Handlebar grip for a stunt scooter, two per scooter, 40,000 a year. It slides onto a steel tube 22.2 mm thick, from the open end; just over 150 mm of that tube is straight. A soft cap 32.5 mm across closes the tube's end and sits against the grip's outer face.

Riders wear gloves or have wet hands, and they pull, twist and press with up to 250 N. The grip must not creep along the tube or turn on it, yet a shop should be able to change it without tools. It will be dropped on concrete and left in the sun and rain.

Hold on the tube comes from stretch. The bore is 21.2 mm, 1 mm under the tube, so the grip expands by nearly 5 % and clamps itself all along its 150 mm. That needs a tough elastic material: TPU, injection moulded round a core pin.

The body is 31.5 mm across, about 5 mm thick, which cushions the hand and gives an even wall to mould. Forty-one grooves, 0.5 mm deep at 3 mm pitch, run round it and stop a wet hand sliding along. Because they run round the axis, they release from a mould that opens across it.

A 10 mm collar at each end, 32.5 mm across, matches the end cap and marks the hand's place. A groove 1 mm deep sets each collar off from the ribs. The collars' edges are rounded at 0.4 mm.

The part in CadQuery (millimetres):

```python
"""Grip."""

import cadquery as cq

BAR_D = 22.2
GRIP_L, GRIP_D, COLLAR_D, COLLAR_L = 150, 31.5, 32.5, 10
COLLAR_R = 0.4
GRIP_BORE = BAR_D - 1  # stretch fit
GROOVE_PITCH, GROOVE_R, GROOVE_DEPTH, GROOVES = 3, 1.4, 0.5, 41
COLLAR_GROOVE_DEPTH = 1  # sets each collar off from the ribs

collar = (
    cq.Workplane("YZ", origin=(GRIP_L / 2 - COLLAR_L, 0, 0))
    .circle(COLLAR_D / 2)
    .extrude(COLLAR_L)
    .edges("%CIRCLE")
    .fillet(COLLAR_R)
)

groove_y = GRIP_D / 2 + GROOVE_R - GROOVE_DEPTH
grooves = (
    cq.Workplane("XY")
    .pushPoints([((i - (GROOVES - 1) / 2) * GROOVE_PITCH, groove_y) for i in range(GROOVES)])
    .circle(GROOVE_R)
    .revolve(360, (0, 0, 0), (1, 0, 0))
)

collar_groove_x = (GROOVES + 1) * GROOVE_PITCH / 2
collar_groove_y = GRIP_D / 2 + GROOVE_R - COLLAR_GROOVE_DEPTH
collar_grooves = (
    cq.Workplane("XY")
    .pushPoints([(-collar_groove_x, collar_groove_y), (collar_groove_x, collar_groove_y)])
    .circle(GROOVE_R)
    .revolve(360, (0, 0, 0), (1, 0, 0))
)

grip = (
    cq.Workplane("YZ")
    .circle(GRIP_D / 2)
    .extrude(GRIP_L / 2, both=True)
    .union(collar)
    .union(collar.mirror("YZ"))
    .faces(">X")
    .workplane(origin=(0, 0, 0))
    .hole(GRIP_BORE)
    .cut(grooves)
    .cut(collar_grooves)
)

result = grip
```
